When a folding drone arm is unlocked, it should stay where the hand leaves it, and the lower pivot of its hinge provides that drag. Along the pivot's axis, counted from the joint's middle, the arm's lug has a 10 mm seat with its floor at 13 mm and an M4 thread below that, starting at 8.5 mm; then come a fibre washer to 16 mm, the fixed ear with its 10 mm bore to 20 mm, a 0.5 mm shim and two disc springs with 10.2 mm bores, which give 1,350 N when each is squeezed to 1.25 mm. The pivot turns with the lug through 120°, also takes up to 600 N sideways from the rotors' lift, lives outdoors, and is needed 40 times a year.

The springs must end at 20 + 0.5 + 2 x 1.25 = 23 mm, so I put the underside of a head exactly there. The pin bottoms in its seat at 13 mm, and its length sets the squeeze, as long as the screw pulls harder than the springs push.

It is a sleeve turned from stainless 303 bar, for the weather. The shaft is 9.96 mm across, which slips into the 10 mm bores, and the 14 mm head covers the inner rim of the outer spring. A 4.3 mm bore and a 9 mm countersink take an M4 x 16 screw whose head ends flush at 24.5 mm and whose tip stops at 8.5 mm, where the thread begins. The springs push the head outward, so the screw must pull with more than their 1,350 N, or 154 MPa on the M4's 8.8 mm², to keep the pin on the seat's floor. Tightened to 2 N m, it pulls with about 2 / (0.2 x 0.004) = 2,500 N, or 284 MPa, which a stainless A2-70 screw bears with its 450 MPa, and 1,150 N are left to press the pin down. It goes in with medium threadlocker, because the springs drag on the head each time the arm turns and could work it loose. A 0.3 mm chamfer at the foot leads it into the seat.

The model, in CadQuery:

```python
"""Friction pin."""

import cadquery as cq

GAP = 0.3
SLIP = 0.04
EAR_H = 40
TONGUE_H = 30
PIN_D, PIN_SEAT, PIN_SCREW, PIN_SINK, PIN_HEAD = 10, 2, 4.3, 9, 14
PIN_SCREWS = {"hinge": 12, "friction": 16}  # length of the screw in the upper and the lower pin
SHIM_T = 0.5
DISC_H = 1.25
WINDOW_H = 17


def turned(*profile):
    """A solid of revolution about Z from its (radius, z) corners."""
    return cq.Workplane("XZ").polyline(profile).close().revolve(360, (0, 0, 0), (0, 1, 0))


PIN_FOOT, PIN_SHAFT = TONGUE_H / 2 - PIN_SEAT, PIN_D - SLIP
PIN_ENDS = {kind: WINDOW_H / 2 + length for kind, length in PIN_SCREWS.items()}
STACK_TOP = EAR_H / 2 + SHIM_T + 2 * DISC_H


def hinge_pin(end, *head):
    """A sleeve that a countersunk screw holds in its seat on a lug."""
    r, bore, sink = PIN_SHAFT / 2, PIN_SCREW / 2, PIN_SINK / 2
    return turned((bore, PIN_FOOT), (r - GAP, PIN_FOOT), (r, PIN_FOOT + GAP), *head, (sink, end), (bore, end - sink + bore))


result = hinge_pin(PIN_ENDS["friction"], (PIN_SHAFT / 2, STACK_TOP), (PIN_HEAD / 2, STACK_TOP), (PIN_HEAD / 2, PIN_ENDS["friction"]))
```
